A strapped-down battery must not slide on a drone's smooth upper deck or rest on its screws. This piece lies between the two.

1. Battery: 1.6 kg, flat underneath, pulled down by a strap; accelerations up to 3 g.
2. Deck: 45 mm wide. From the midpoint of its four middle screws, x forward, M3 screw heads 5.7 mm across and 1.65 mm high stand at x = 92.5, 31.5, -31.5 and -113 mm, each at y = ±15.25 mm.
3. The deck has openings 19 mm wide at x = 66 to 79, 38 to 57, -25 to 25 and -78.5 to -38 mm. Don't cover them: one gives access to a button.
4. The deck screws must come out with this piece in place.
5. Dry outdoor use, 0 to 40 °C. Yearly need 1,000.

Grip and a soft bed call for rubber. I take 3 mm EPDM sheet, die-cut, with adhesive on the deck side so that only the battery's face can slip. The screw heads are 1.65 mm high, which leaves 1.35 mm between them and the battery. At 3 g the pack pushes with 47 N. I assume a friction of 0.5 between dry rubber and pack, so to keep it from sliding sideways the strap must pull it down with 47 / 0.5 = 94 N, which also holds it against 3 g upward. When the pack presses down with its 47 N as well, the pad bears 141 N on some 4,000 mm², about 0.035 MPa. That squeezes the rubber by a few hundredths of a millimetre, so that gap stays.

The pad runs from x = -85 to 85 mm and ends before the outermost screws. At the four middle screws it has notches open to the side, 7.2 mm wide, so a key and the head pass freely. It is 41 mm wide, which keeps it inside the deck's edges.

Three windows, 19 mm wide, match the deck's openings. The front one runs from 38 to 79 mm and takes in both front openings with the bridge between them. The pad is the same fore and aft in outline; only the windows give it a front.

CAD program (CadQuery, mm):

```python
"""Battery pad."""

import cadquery as cq

BATTERY_PAD_T = 3
POST_Y = 15.25
MID_POST_X = 31.5

WINDOW_W, WINDOW_R = 19, 3
TOP_WINDOWS = [(66, 79), (38, 57), (-25, 25), (-78.5, -38)]  # from x, to x
PAD_WINDOWS = [(TOP_WINDOWS[1][0], TOP_WINDOWS[0][1]), *TOP_WINDOWS[2:]]
PAD_HALF = 20.5
PAD_NOTCH = 3.6  # half the width of the notch round a screw head


def windows(spans):
    cutter = cq.Workplane("XY")
    for start, end in spans:
        cutter = cutter.union(
            cq.Workplane("XY", origin=((start + end) / 2, 0, 0))
            .rect(end - start, WINDOW_W)
            .extrude(BATTERY_PAD_T)
            .edges("|Z")
            .fillet(WINDOW_R)
        )
    return cutter


# the notches run out past the long sides of the pad
notches = (
    cq.Workplane("XY")
    .rarray(2 * MID_POST_X, 2 * (POST_Y + PAD_NOTCH), 2, 2)
    .rect(2 * PAD_NOTCH, 4 * PAD_NOTCH)
    .extrude(BATTERY_PAD_T)
    .edges("|Z")
    .fillet(3.4)
)

pad = (
    cq.Workplane("XY")
    .rect(2 * 85, 2 * PAD_HALF)
    .extrude(BATTERY_PAD_T)
    .edges("|Z")
    .fillet(3.5)
    .cut(notches)
)

# round the mouths of the notches
pad = (
    pad.edges("|Z")
    .filter(lambda e: abs(e.Center().y) > PAD_HALF - 0.01 and abs(e.Center().x) < MID_POST_X + 2 * PAD_NOTCH)
    .fillet(1)
)

result = pad.cut(windows(PAD_WINDOWS))
```
